In a drone's body, 46 mm high inside, a battery drawer slides in from the front among many leads; this part keeps them apart and carries the battery's socket. From the body's centre and floor, the drawer is 102 mm wide and 41.2 high over its clamps. Its back stops at y = 86, with noses to 96 outside x = ±28. A flange at its foot, 106 mm wide and 2 mm thick, runs in 2.3 mm high rebates under two rails 5 mm high, which start at y = -118 and have M3 threads at x = ±57.8, y = -89 and 55. The floor has screw holes at (±18, 94). The socket, 26 x 12 mm, sits at height 30 with screws at x = ±19.5 and must float 1 mm. A 30 x 10 mm foam buffer faces the drawer at height 13. Leads up to 3.5 mm cross above, under a hatch, and two of 3.3 mm run along each side; 120 a year.

One printed PA12 piece can be wall, lead holder and socket mount at once; at 120 a year a mould for it wouldn't pay.

The walls are 1.2 mm and the roof 1 mm thick. Inside it is 103 x 41.8 mm, so the drawer has 0.5 mm each side and 0.6 mm over its clamps. Ahead of the rails the walls' lower edges slope down to guide the drawer in. Four feet screw to the rails.

Above the roof 3.2 mm remain, and more under the hatch. Two ribs there have notches that hold each crossing lead in its place, and three clips a side carry the long pairs.

The bulkhead is 51 mm wide, to pass between the drawer's noses. Its 28 x 14 mm opening gives the socket 1 mm all round. Threaded inserts take the socket's screws and those from the floor, and a 1.2 mm recess locates the buffer.

CAD program (FreeCAD, mm):

```python
"""Battery tunnel. Keeps every lead out of the drawer's way, and carries the battery socket."""

import math
import FreeCAD as App
import Part
from FreeCAD import Vector

CLEAR = {2: 2.4, 2.5: 2.9, 3: 3.4, 4: 4.5}
INSERTS = {2: (3, 3), 3: (4, 4)}  # outside diameter and length
PRINT_GAP = 0.3
ROOM = 46  # between the plates
WALL_H = ROOM - PRINT_GAP
DRAWER_BOX_W = 102
PLUG = (26, 3, 12)
PLUG_Z = 30
RAIL_X, RAIL_SECTION, RAIL_REBATE = 57.8, (11, 5), (2, 2.3)
RAIL_Y = -17
RAIL_L = 202
RAIL_TUNNEL_HOLES = (-72, 72)
TUNNEL_X, TUNNEL_WALL, TUNNEL_H, TUNNEL_ROOF, TUNNEL_YS, TUNNEL_MOUTH = 51.5, 1.2, 41.8, 1, (-125.5, 90), 6
TUNNEL_FOOT, ROOF_RIB_X = (10, 2), 40
CROSSINGS = {"front left": -62, "throttles": -44, "control": -20, "telemetry": 10, "video": 45, "back left": 54}
CROSSING_W = 2.6
GPS_CROSSING, GPS_CROSSING_W = -76, 9
PAIR_XS, PAIR_Z, CLIP_YS, CLIP_W, DRIVE_LEAD_D = (54.6, 58), 41.4, (-36, 36, 72), 4, 3.3  # the front arms' leads, along the walls
BULKHEAD_W, BULKHEAD_YS, BULKHEAD_FOOT, BULKHEAD_SCREWS = 51, (88, 94.5), (99, 7), [(-18, 94), (18, 94)]
EAR_X = 19.5
SOCKET_FLOAT = 1
BUFFER, BUFFER_Z, BUFFER_RECESS = (30, 10, 5), 13, 1.2  # squeezed 1.8 at the stop; it eases the drawer back against the latch, where 0.7 is left
UP = Vector(0, 0, 1)


def at_z(points, z):
    return [(x, y, z) for x, y in points]


def drill(d, places, way, depth):
    return [Part.makeCylinder(d / 2, depth, Vector(*p), way) for p in places]


def block(xs, ys, zs):
    sizes = [abs(b - a) for a, b in (xs, ys, zs)]
    return Part.makeBox(*sizes, Vector(min(xs), min(ys), min(zs)))


def span(width):
    return (-width / 2, width / 2)


def prism(points, way):
    return Part.Face(Part.makePolygon(points + points[:1])).extrude(way)


TUNNEL_SCREWS = [(s * RAIL_X, RAIL_Y + y) for s in (1, -1) for y in RAIL_TUNNEL_HOLES]
RAIL_INSIDE = DRAWER_BOX_W / 2 + PRINT_GAP - RAIL_X
TUNNEL_OUTSIDE, TUNNEL_TOP = TUNNEL_X + TUNNEL_WALL, TUNNEL_H + TUNNEL_ROOF
EARS = [(s * EAR_X, BULKHEAD_YS[1], PLUG_Z) for s in (1, -1)]


def insert_seat(m, places, way, depth):
    """For a threaded insert, with room beyond it for the screw's tip."""
    return drill(INSERTS[m][0], places, way, INSERTS[m][1]) + drill(CLEAR[m], places, way, depth)


(front, back), rail_top, rail_end = TUNNEL_YS, RAIL_SECTION[1], RAIL_Y - RAIL_L / 2 - PRINT_GAP
side = [(front, TUNNEL_MOUTH), (rail_end - 1, RAIL_REBATE[1]), (rail_end, RAIL_REBATE[1]), (rail_end, rail_top), (back, rail_top), (back, TUNNEL_TOP), (front, TUNNEL_TOP)]
seat, hook = PAIR_Z - DRIVE_LEAD_D / 2 - 0.2, PAIR_XS[1] + DRIVE_LEAD_D / 2 + 0.2
clip = [(TUNNEL_X, seat - TUNNEL_WALL), (hook + TUNNEL_WALL, seat - TUNNEL_WALL), (hook + TUNNEL_WALL, WALL_H - 1), (hook - 3, WALL_H - 1),
        (hook - 3, WALL_H - 2.2), (hook, WALL_H - 2.2), (hook, seat), (TUNNEL_X, seat)]

# the walls' ramps lead the drawer's flange into the rails
tunnel = prism([Vector(-TUNNEL_OUTSIDE, y, z) for y, z in side], Vector(2 * TUNNEL_OUTSIDE, 0, 0))
tunnel = tunnel.cut(block(span(2 * TUNNEL_X), TUNNEL_YS, (0, TUNNEL_H)))

added = []
for s in (1, -1):
    added.append(block([s * ROOF_RIB_X + v for v in span(TUNNEL_WALL)], TUNNEL_YS, (TUNNEL_TOP, WALL_H)))
    for y in CLIP_YS:
        added.append(prism([Vector(s * x, y - CLIP_W / 2, z) for x, z in clip], Vector(0, CLIP_W, 0)))
for x, y in TUNNEL_SCREWS:
    added.append(block([math.copysign(v, x) for v in (TUNNEL_X, RAIL_X + RAIL_INSIDE + RAIL_SECTION[0])], [y + v for v in span(TUNNEL_FOOT[0])], (rail_top, rail_top + TUNNEL_FOOT[1])))
added.append(block(span(BULKHEAD_W), BULKHEAD_YS, (0, TUNNEL_TOP)))
added.append(block(span(BULKHEAD_W), (BULKHEAD_YS[0], BULKHEAD_FOOT[0]), (0, BULKHEAD_FOOT[1])))
tunnel = tunnel.multiFuse(added).removeSplitter()

removed = [block(span(2 * TUNNEL_X), [y + v for v in span(CROSSING_W)], (TUNNEL_TOP, WALL_H)) for y in CROSSINGS.values()]
removed.append(block((-TUNNEL_X, 0), [GPS_CROSSING + v for v in span(GPS_CROSSING_W)], (TUNNEL_TOP, WALL_H)))
removed += drill(CLEAR[3], at_z(TUNNEL_SCREWS, rail_top), UP, TUNNEL_FOOT[1])
removed.append(block(span(PLUG[0] + 2 * SOCKET_FLOAT), BULKHEAD_YS, [PLUG_Z + v for v in span(PLUG[2] + 2 * SOCKET_FLOAT)]))
removed.append(block(span(BUFFER[0] + 1), (BULKHEAD_YS[0], BULKHEAD_YS[0] + BUFFER_RECESS), [BUFFER_Z + v for v in span(BUFFER[1] + 1)]))
removed += insert_seat(3, EARS, Vector(0, -1, 0), 5.5)
removed += insert_seat(3, at_z(BULKHEAD_SCREWS, 0), UP, 5.5)
for tool in removed:
    tunnel = tunnel.cut(tool)

result = tunnel.removeSplitter()
Part.show(result)
```
